Inside an oil-filled transformer, a rigid copper bar must be connected to the stem of a porcelain bushing in the cover. The cover rises and sinks with the tank's pressure, and porcelain breaks if it is pulled about.

Positions are from the stem's axis and the cover's top:

- The bar's vertical face is 55 mm to one side of the axis and looks away from it. It is 63.5 mm wide, with two M12 bolts 163 and 195 mm down.
- The stem is M42. The connector's underside is 81.4 mm down, nipped between a nut above and a flat washer on a disc spring below; the nut's centring spigot is 45.5 mm in diameter.
- Current: 1443 A continuous, 26 kA for 2 s.
- Stiffness against the cover's movement: at most 40 N/mm.
- The next phase is 200 mm away.
- Oil up to about 100 °C; 900 pieces a year.

A solid copper bar would carry the current but pass the cover's movement straight into the porcelain. This link is a pack of about 32 copper foils, each 0.3 mm, welded together only at the ends. Free to slide on each other, they bend about 32² = 1000 times more easily than a solid bar of the same 9.5 mm thickness.

The pack also takes a detour. From the bar it rises, turns back to 90 mm from the stem's axis, rises again and returns under the bushing. This loop opens and shuts with the cover. Its stiffness is estimated at 25 to 32 N/mm, still to be tested.

At 90 mm wide the section is 858 mm², or 1.7 A/mm², and 110 mm remains to the next phase's link. The foils are laid over a form, press-welded, punched and tinned. The stem hole is 46 mm, to fit the nut's spigot; the bar's holes are 14 mm.

The model, in build123d:

```python
"""Phase link.

x is measured from the transformer's middle plane, z upward from the floor:
the stem's axis is at x = 233, y = 0, and the cover's top at z = 1415.
"""

from build123d import *

CLEAR = {4: 4.5, 6: 6.6, 8: 9, 10: 11, 12: 14, 16: 18, 20: 22}
PLATE = 6.35
WALL_X = 347
FIN_SHEET = 1.52
PAN_X = WALL_X - FIN_SHEET
IN_X = PAN_X - PLATE
COVER_TOP, COVER_T = 1415, 7.94
BAR_T = 9.53
BAR_W = 63.5
BAR_BOLTS = 32
RISER_X = 178
LAP_Z = 1236
LINK_W = 90
LINK_BEND = 10
LOOP_X = 143
LOOP_Z = 1300
LV_X = 233
LV = dict(stem=42, pitch=3, hole=70, spigot=66, foot=92, body=69, shed=106, shed_z=69, cap_z=85, cap_top=122, washer=62, af=53.975, nut=22, top=232)
LV.update(link_af=66.675, spring=(90, 46, 3.5))  # the nuts that nip the link; disc spring DIN 2093 B, pressed flat
LV.update(recess=71, key=55)  # the bore of pads and lower porcelain round the spigot; the stem's pin
THRUST_T = 7.94
LOW_RING_H = 30
LOW_PAD_T = 2


def outline(points, plane=Plane.XY):
    """A closed sketch through the points; a third number rounds that corner, a negative one chamfers it."""
    with BuildSketch(plane) as sketch:
        with BuildLine():
            Polyline(*[p[:2] for p in points], close=True)
        make_face()
        for u, v, size in (p for p in points if len(p) == 3):
            corner = sketch.vertices().sort_by_distance((u, v, 0))[0]
            if size > 0:
                fillet(corner, size)
            else:
                chamfer(corner, -size)
    return sketch.sketch


def bent_strip(points, thick, radius):
    """The edge view, on XZ, of a bent strip; the points follow its right-hand face."""
    ways = [(Vector(b) - Vector(a)).normalized() for a, b in zip(points, points[1:])]
    right, left = [], []
    for point, before, after in zip(points, [ways[0], *ways], [*ways, ways[-1]]):
        across = Vector(point) + Vector(0, 0, thick).cross(before + after) / (1 + before.dot(after))
        radii = [(), ()] if before == after else [(radius + thick,), (radius,)][:: 1 if before.cross(after).Z > 0 else -1]
        right.append((*point, *radii[0]))
        left.append((across.X, across.Y, *radii[1]))
    return outline(right + left[::-1], Plane.XZ)


def bolt_pairs(*spots):
    """Two holes, one above the other, at each lap (y, z)."""
    with BuildSketch(Plane.YZ) as sketch:
        with Locations(*spots), GridLocations(0, BAR_BOLTS, 1, 2):
            Circle(CLEAR[12] / 2)
    return sketch.sketch


LOW_RING_Z = -COVER_T - LOW_PAD_T - LOW_RING_H
THRUST_Z = LOW_RING_Z - LOW_PAD_T - THRUST_T


def link_z(size):
    """The underside of a link on its stem, from the cover's top."""
    return THRUST_Z - size["nut"] - BAR_T


LINK_Z = COVER_TOP + link_z(LV)
LINK_WAY = [(RISER_X, LAP_Z - BAR_W / 2), (RISER_X, LOOP_Z), (LOOP_X, LOOP_Z), (LOOP_X, LINK_Z), (LV_X + LINK_W / 2, LINK_Z)]
way = LINK_WAY
width = LINK_W
bend = LINK_BEND
lap = (0, LAP_Z)
size = LV

with BuildPart() as link:
    extrude(bent_strip(way, BAR_T, bend), width / 2, both=True)
    extrude(bolt_pairs(lap), IN_X, mode=Mode.SUBTRACT)
    with Locations((LV_X, 0, COVER_TOP + link_z(size))):
        Hole(size["spring"][1] / 2, BAR_T)

result = link.part
```
